This is the rear, roof, sloping front and nose of a firefighting robot's body. It sheds spray and faces radiant heat. Ten a year; no moulds.

x is forward from the rear wall's inside, y left, z up from the ground.
- Side panels meet its edges at (0, ±331, 265), (0, ±331, 470), (0, ±238, 628.5), (595, ±238, 628.5), (865, ±200, 458) and (865, ±200, 265).
- Roof, x/y: monitor opening 140 at 390/0; beacon 215/−110, M5 screws 28 fore and aft; M8 antennas 26/−175, 57/−222, 238/−212.
- Rear, y/z: inlet 0/330, spigot 46, four M6 on a 70 circle at 45°; lamps ±278/355, M4 screws 28 above and below; panel −205/443, M4 screws 80 each side. Lamps, panel and beacon have leads.
- Nose: sprayer neck 26 at z 380.
- M6 deck screws at z 280: rear y ±80, ±200; nose ±100. The deck's position varies slightly.
- Inner lining, held at twelve points.

All four faces follow one another along the robot, so one blank of 1.5 mm DC01 makes them with three bends and no welded seam across the roof. Flat, it is about 1.47 m long and 662 wide. The inside bend radius is 2. Steel stands the heat, and the side panels weld straight to its edges.

Every opening is cut by laser in the flat. Because the deck varies, holes for deck and inlet screws are 7.6 for M6, the inlet hole is 48 round a 46 spigot, and the sprayer hole is 31, which leaves 2.5 all round its neck. Lamps, panel and beacon each get a 14 mm hole for their leads.

The lining hangs on twelve blind standoffs, clinched into 5.4 mm holes: four each in roof and rear, two each in slope and nose. Being blind, they let no water through. The shell is painted red after welding.

The model, in CadQuery:

```python
"""Shell."""

import math
import cadquery as cq

CLEAR = {3: 3.4, 4: 4.5, 5: 5.5, 6: 6.6, 8: 9, 10: 11}  # clearance holes, ISO 273 medium
BLIND_STANDOFF_D = 5.4
SHEET, SHEET_R = 1.5, 2
DECK_Z, SHOULDER_Z, ROOF_Z, NOSE_Z = 265, 470, 630, 458
CEILING_Z = ROOF_Z - SHEET
CABIN_X, NOSE_X = 595, 865
SIDE_Y, ROOF_Y, NOSE_Y = 331, 238, 200
HEM_Z = DECK_Z + 15  # row of screws into the deck's flanges
REAR_SCREWS = (-200, -80, 80, 200)
NOSE_SCREWS = (-100, 100)
REAR_STUDS = ((-190, 340), (190, 340), (-150, 570), (150, 570))
ROOF_STUDS = ((110, -30), (70, 170), (520, -170), (520, 170))
GLACIS_STUDS, NOSE_STUDS = ((170, -140), (170, 140)), ((-130, 360), (130, 360))
TAIL_Y = 278
TAIL_Z = 355
PANEL_Y = -205
PANEL_Z = 443
LAMP_SCREW, PANEL_SCREW, LEAD_HOLE = 28, 80, 14
BEACON_AT = (215, -110)
BEACON_SCREW = 28
STUB_AT, WHIP_AT, VIDEO_AT = (26, -175), (57, -222), (238, -212)
PAN_X = 390
INLET_Z = 330
INLET_PCD = 70
INLET_BORE = 46
SPRAYER_Z = 380
SPRAYER_HOLE = 31
ROOF_HOLE = 140


def polar(r, angle):
    return r * math.cos(math.radians(angle)), r * math.sin(math.radians(angle))


def circle_of(d, count, start=45):
    return [polar(d / 2, start + 360 * k / count) for k in range(count)]


REAR = cq.Plane(origin=(0, 0, 0), xDir=(0, -1, 0), normal=(-1, 0, 0))
ROOF = cq.Plane(origin=(0, 0, CEILING_Z), xDir=(1, 0, 0), normal=(0, 0, 1))
GLACIS = cq.Plane(
    origin=(CABIN_X, 0, CEILING_Z),
    xDir=(NOSE_X - CABIN_X, 0, NOSE_Z - CEILING_Z),
    normal=(CEILING_Z - NOSE_Z, 0, NOSE_X - CABIN_X),
)
NOSE = cq.Plane(origin=(NOSE_X, 0, 0), xDir=(0, 1, 0), normal=(1, 0, 0))
SIDES = (-1, 1)  # right, left
TAILS = [(-s * TAIL_Y, TAIL_Z) for s in SIDES]
ANTENNAS = (STUB_AT, WHIP_AT, VIDEO_AT)
SHELL_STUDS = ((REAR, REAR_STUDS), (ROOF, ROOF_STUDS), (GLACIS, GLACIS_STUDS), (NOSE, NOSE_STUDS))
END_SCREWS = ((REAR, [(y, HEM_Z) for y in REAR_SCREWS]), (NOSE, [(y, HEM_Z) for y in NOSE_SCREWS]))
TAIL_SCREWS = [(u, v + k * LAMP_SCREW) for u, v in TAILS for k in SIDES]
PANEL_SCREWS = [(-PANEL_Y + k * PANEL_SCREW, PANEL_Z) for k in SIDES]
BEACON_SCREWS = [(BEACON_AT[0] + k * BEACON_SCREW, BEACON_AT[1]) for k in SIDES]


def pierce(d, at, plane, span=(-1, 13)):
    """Round cutters for holes through the sheet, spanning a plane."""
    z0, z1 = span
    return cq.Workplane(plane).workplane(offset=z0).pushPoints(list(at)).circle(d / 2).extrude(z1 - z0)


def polygon_face(points):
    return cq.Face.makeFromWires(cq.Wire.makePolygon(points, close=True))


def folded(facets, t, r, out):
    """Bent sheet. The facets are polygons on one face of it, each sharing an edge with an earlier one; the first is t thick toward out."""
    facets = [[cq.Vector(*p) for p in f] for f in facets]
    p0, p1, p2 = facets[0][:3]
    normal = (p1 - p0).cross(p2 - p1).normalized()
    normals = [normal if normal.dot(cq.Vector(*out)) > 0 else -normal]
    moved, solids = [{} for _ in facets], []
    for k in range(1, len(facets)):
        j, (a, b) = next(
            (j, shared) for j in range(k) if len(shared := [p for p in facets[k] if p in facets[j]]) == 2
        )
        along = (b - a).normalized()
        inward = {}
        for i in (j, k):
            w = sum(facets[i], cq.Vector(0, 0, 0)) * (1 / len(facets[i])) - a
            inward[i] = (w - along * w.dot(along)).normalized()
        u, v = inward[j], inward[k]
        angle, hinge = (-u).getAngle(v), v.cross(u).normalized()
        normals.append(normals[j] * math.cos(angle) + hinge.cross(normals[j]) * math.sin(angle))
        toward = 1 if v.dot(normals[j]) > 0 else -1
        radius = r + t if toward > 0 else r
        setback = radius * math.tan(angle / 2)
        ends = []
        for p, way in ((a, along), (b, -along)):
            edges, slant = {}, {}
            for i, w in ((j, u), (k, v)):
                n = facets[i].index(p)
                neighbours = (facets[i][n - 1], facets[i][(n + 1) % len(facets[i])])
                edges[i] = next(q - p for q in neighbours if q not in (a, b))
                slant[i] = edges[i].dot(way) / edges[i].dot(w) * setback
            end = p + way * max(0, *slant.values())
            ends.append(end)
            for i, w in ((j, u), (k, v)):
                n = facets[i].index(p)
                corner = [end + w * setback]
                if (end - p).Length - slant[i] > 0.01 and edges[i].Length > 40:
                    run = min(6 * setback + 6, 0.4 * edges[i].Length)
                    corner.append(p + edges[i].normalized() * run)
                first = facets[i][n - 1] in (a, b)
                moved[i][n] = corner if first else corner[::-1]
        start, end = (p + u * setback for p in ends)
        strip = polygon_face([start, end, end + normals[j] * t, start + normals[j] * t])
        centre = start + normals[j] * (toward * radius)
        solids.append(cq.Solid.revolve(strip, math.degrees(angle), centre, centre + hinge))
    for facet, n, changes in zip(facets, normals, moved):
        outline = [q for i, p in enumerate(facet) for q in changes.get(i, [p])]
        solids.append(cq.Solid.extrudeLinear(polygon_face(outline), n * t))
    return cq.Workplane(obj=solids[0].fuse(*solids[1:], tol=1e-5).clean())


def spine():
    """Roof, rear wall, glacis and nose."""

    def across(x, y, z):
        return [(x, -y, z), (x, y, z)]

    eave, ridge, lip = across(0, ROOF_Y, CEILING_Z), across(CABIN_X, ROOF_Y, CEILING_Z), across(NOSE_X, NOSE_Y, NOSE_Z)
    shoulder, base, toe = across(0, SIDE_Y, SHOULDER_Z), across(0, SIDE_Y, DECK_Z), across(NOSE_X, NOSE_Y, DECK_Z)
    return [
        eave + ridge[::-1],
        [*eave, shoulder[1], base[1], base[0], shoulder[0]],
        ridge + lip[::-1],
        lip + toe[::-1],
    ]


shell = (
    folded(spine(), SHEET, SHEET_R, (0, 0, 1))
    .cut(pierce(ROOF_HOLE, [(PAN_X, 0)], ROOF))
    .cut(pierce(CLEAR[5], BEACON_SCREWS, ROOF))
    .cut(pierce(LEAD_HOLE, [BEACON_AT], ROOF))
    .cut(pierce(CLEAR[8], ANTENNAS, ROOF))
    .cut(pierce(INLET_BORE + 2, [(0, INLET_Z)], REAR))
    .cut(pierce(CLEAR[6] + 1, [(y, INLET_Z + z) for y, z in circle_of(INLET_PCD, 4)], REAR))
    .cut(pierce(CLEAR[4], TAIL_SCREWS + PANEL_SCREWS, REAR))
    .cut(pierce(LEAD_HOLE, [*TAILS, (-PANEL_Y, PANEL_Z)], REAR))
    .cut(pierce(SPRAYER_HOLE, [(0, SPRAYER_Z)], NOSE))
)
for plane, at in END_SCREWS:
    shell = shell.cut(pierce(CLEAR[6] + 1, at, plane))
for plane, at in SHELL_STUDS:
    shell = shell.cut(pierce(BLIND_STANDOFF_D, at, plane))

result = shell
```
